One shaft carries a servo motor's rotor, the customer's hub, a brake hub and an encoder at 3000 rpm. Measured rearward from the mounting face, it meets the customer's hub (19 h6 from -55, 6 mm key from -52 to -22, M6 end thread 22 deep), a 20 mm seal lip at -2, a 25 mm bearing from 7 to 22 that locates it both ways, the rotor core with bore 28 from 37 to 137, a 20 mm bearing from 153 to 167, an 18 mm brake hub from 171 to 187 with a 6 x 12 key and a snap ring, a 17 mm hole in a plate from 231 to 235, and a 1:10 encoder taper ending at 248.5 with 8 mm and an M4 thread. Loads are 18 N m, 630 N across at -37 and 315 N inward; 10,000 are made yearly.

Bending is highest at the root of the 20 mm seal track, at 4: 630 N × 41 mm / 785 mm³ = 33 MPa, with torsion of 11 MPa. Plain C45 is enough, turned from bar. The seal track is hardened, because the lip would wear a groove in it.

A 32 mm collar from 22 to 37 is the largest diameter. Sizes fall from it both ways, so each piece slides on from its own end. The collar backs the front bearing and stops the rotor core; a snap-ring groove locks the bearing from the other side.

The core seat is 28.05 mm, for a shrink fit. Behind it the shaft drops to 26 mm, which lets the core pass and still backs the rear bearing. The tail is 15 mm and clears the plate's hole by 1 mm a side.

A 60° centre at each end holds the shaft, so that the seats and the taper are ground in one holding. The front one is a DIN 332 D centre for M6, 9.6 mm at the mouth with a 6.4 mm counterbore 5 mm deep. Its seat is 1.6 mm wide, where a 6.6 mm mouth would leave only 0.3 mm round the M6 thread. The thread runs from the counterbore to its depth of 22 mm, so 17 mm of it holds a screw. Reliefs 0.2 mm deep give the wheel room at the main shoulders. Their root radius is 0.6 mm, but at 171 it is 0.2 mm. On 0.6 mm the sharp edge of the brake hub's bore would ride and stop 0.14 mm short of the shoulder, which would leave 1.16 mm for the 1.2 mm snap ring. A 0.2 mm radius ends flush with the hub's seat, so the hub reaches the shoulder and the ring has 1.3 mm.

The part in build123d (millimetres):

```python
"""Shaft."""

import math
from build123d import *

LEAD_IN, NOSE_R = 0.6, 0.4  # chamfer of seats, and root radius of turned shoulders
FRONT_BEARING, FRONT_BEARING_Y = (25, 52, 15, 33.6), 7  # 6205
REAR_BEARING, REAR_BEARING_Y = (20, 47, 14, 28.6), 153  # 6204
BEARING_GRIP = 0.01
KEEPER_Y = FRONT_BEARING_Y + FRONT_BEARING[2]
SHAFT_D, TIP_Y, TIP_CHAMFER, END_THREAD_L = 19, -55, 1, 22
SEAL_TRACK_D, SEAL_TRACK_Y = 20, -7
KEY_W = 6
KEY_L = 30
KEY_Y = -52
KEY_SINK = 3.5
CENTRE_D, SINK_D, SINK_H = 9.6, 6.4, 5  # centre hole DIN 332 D M6
KEYWAY_W = KEY_W - 0.02  # P9
JOURNAL_Y, COLLAR_D, CORE_BORE, CORE_GRIP, SHOULDER_D = 4, 32, 28, 0.05, 26
HUB_SEAT_D, HUB_Y, HUB_L, HUB_KEY_L = 18, 171, 16, 12
TAIL_D, TAIL_Y, TAPER_Y, END_Y, END_D, TAPER = 15, 190, 236, 248.5, 8, 0.1  # 1:10 encoder taper
TAIL_THREAD_L, TAIL_CENTRE_D, TAIL_SINK_D, TAIL_SINK_H = 13, 6.7, 4.3, 3.2  # centre hole DIN 332 D M4
RING_GROOVE_W = 1.3
FRONT_GROOVE_D = 23.9
HUB_GROOVE_D = 17
RELIEF_L, RELIEF_H = 2, 0.2  # grinding reliefs
HUB_ROOT_R = 0.2  # root radius that lets the brake hub's sharp bore edge reach its shoulder
SHEET, SHEETS, STACK_Y = 0.5, 180, 42
STACK_L = SHEET * SHEETS
BALANCE_T = 5
CORE_SEAT_Y = STACK_Y - BALANCE_T
PITCH = {2: 0.4, 3: 0.5, 4: 0.7, 5: 0.8, 6: 1}
TAP_DRILL = {2: 1.6, 3: 2.5, 4: 3.3, 5: 4.2, 6: 5}


def lean(height, angle):
    """Depth of a cone: height is its radius, angle the slope of its side from its base."""
    return height * math.tan(math.radians(angle))


def outline(points, plane=Plane.XY):
    """A closed sketch through points; a third number rounds that corner."""
    with BuildSketch() as sketch:
        with BuildLine():
            Polyline(*[p[:2] for p in points], close=True)
        make_face()
        for u, v, radius in [p for p in points if len(p) > 2]:
            fillet(sketch.vertices().sort_by_distance((u, v, 0))[0], radius)
    return plane * sketch.sketch


def section(points):
    """Half section (radius, z) of a turned piece."""
    return outline(points, Plane.XZ)


def tapped(size, depth):
    """A blind tapped hole from z = 0 down, with its tap drill's run-out and point."""
    r, floor = TAP_DRILL[size] / 2, depth + 2 * PITCH[size]
    with BuildPart() as hole:
        revolve(section([(0, 0), (size / 2, 0), (size / 2, -depth), (r, -depth), (r, -floor), (0, -floor - lean(r, 20))]), Axis.Z)
    return hole.part


def taper_r(y):
    return (END_D + (END_Y - y) * TAPER) / 2


def relief(d, y, way, root_r=NOSE_R + 0.2):
    """Section points of a grinding relief that ends in the shoulder at y; way points to the shoulder."""
    return [(d / 2, y - way * RELIEF_L), (d / 2 - RELIEF_H, y - way * (RELIEF_L - 0.8)), (d / 2 - RELIEF_H, y, root_r)]


def step_up(d, y, way, chamfer_size=LEAD_IN):
    """Section points of the chamfered edge where diameter d begins at y and runs on along way."""
    return [(d / 2 - chamfer_size, y), (d / 2, y + way * chamfer_size)]


FRONT_JOURNAL, REAR_JOURNAL, CORE_SEAT = FRONT_BEARING[0] + BEARING_GRIP, REAR_BEARING[0] + BEARING_GRIP, CORE_BORE + CORE_GRIP
CORE_END_Y = STACK_Y + STACK_L + BALANCE_T + 1
HUB_JOURNAL = HUB_SEAT_D - 0.02
SHAFT_FRONT = [*step_up(SHAFT_D, TIP_Y, 1, TIP_CHAMFER), (SHAFT_D / 2, SEAL_TRACK_Y - 0.5), (SEAL_TRACK_D / 2, SEAL_TRACK_Y + 0.5),
               (SEAL_TRACK_D / 2, JOURNAL_Y, NOSE_R + 0.2), *step_up(FRONT_JOURNAL, JOURNAL_Y, 1, 0.3),
               *relief(FRONT_JOURNAL, KEEPER_Y, 1), *step_up(COLLAR_D, KEEPER_Y, 1, 0.3)]
SHAFT_REAR = [(END_D / 2 - 0.3, END_Y), (taper_r(END_Y - 0.3), END_Y - 0.3), (taper_r(TAPER_Y), TAPER_Y, NOSE_R + 0.2), *step_up(TAIL_D, TAPER_Y, -1),
              (TAIL_D / 2, TAIL_Y, NOSE_R + 0.2), *step_up(HUB_JOURNAL, TAIL_Y, -1), *relief(HUB_JOURNAL, HUB_Y, -1, HUB_ROOT_R), *step_up(REAR_JOURNAL, HUB_Y, -1, 0.3),
              *relief(REAR_JOURNAL, REAR_BEARING_Y, -1), *step_up(SHOULDER_D, REAR_BEARING_Y, -1, 0.3),
              (SHOULDER_D / 2, CORE_END_Y + 3), (CORE_SEAT / 2, CORE_END_Y), *relief(CORE_SEAT, CORE_SEAT_Y, -1), *step_up(COLLAR_D, CORE_SEAT_Y, -1, 0.3)]
RING_GROOVES = [(FRONT_GROOVE_D, FRONT_BEARING_Y - RING_GROOVE_W), (HUB_GROOVE_D, HUB_Y + HUB_L)]  # diameter, front flank
HUB_KEY_Y = HUB_Y + (HUB_L - HUB_KEY_L) / 2
KEYWAYS = [(SHAFT_D, KEY_Y, KEY_L), (HUB_SEAT_D, HUB_KEY_Y, HUB_KEY_L)]  # seat, front end, length

with BuildPart() as shaft:
    revolve(section([(0, TIP_Y), *SHAFT_FRONT, *reversed(SHAFT_REAR), (0, END_Y)]), Axis.Z)
    for d, y in RING_GROOVES:
        revolve(section([(d / 2, y), (COLLAR_D / 2, y), (COLLAR_D / 2, y + RING_GROOVE_W), (d / 2, y + RING_GROOVE_W)]), Axis.Z, mode=Mode.SUBTRACT)
    for d, y, length in KEYWAYS:
        with BuildSketch(Plane.YZ.offset(d / 2 - KEY_SINK)):
            with Locations((0, y + length / 2)):
                SlotOverall(length, KEYWAY_W, rotation=90)
        extrude(amount=KEY_W, mode=Mode.SUBTRACT)
    with Locations(Pos(0, 0, TIP_Y) * Rot(180, 0, 0)):
        add(tapped(6, END_THREAD_L), mode=Mode.SUBTRACT)
        Hole(SINK_D / 2, SINK_H)
        Cone(0, CENTRE_D / 2, lean(CENTRE_D / 2, 60), align=(Align.CENTER, Align.CENTER, Align.MAX), mode=Mode.SUBTRACT)
    with Locations((0, 0, END_Y)):
        add(tapped(4, TAIL_THREAD_L), mode=Mode.SUBTRACT)
        Hole(TAIL_SINK_D / 2, TAIL_SINK_H)
        Cone(0, TAIL_CENTRE_D / 2, lean(TAIL_CENTRE_D / 2, 60), align=(Align.CENTER, Align.CENTER, Align.MAX), mode=Mode.SUBTRACT)

result = shaft.part
```
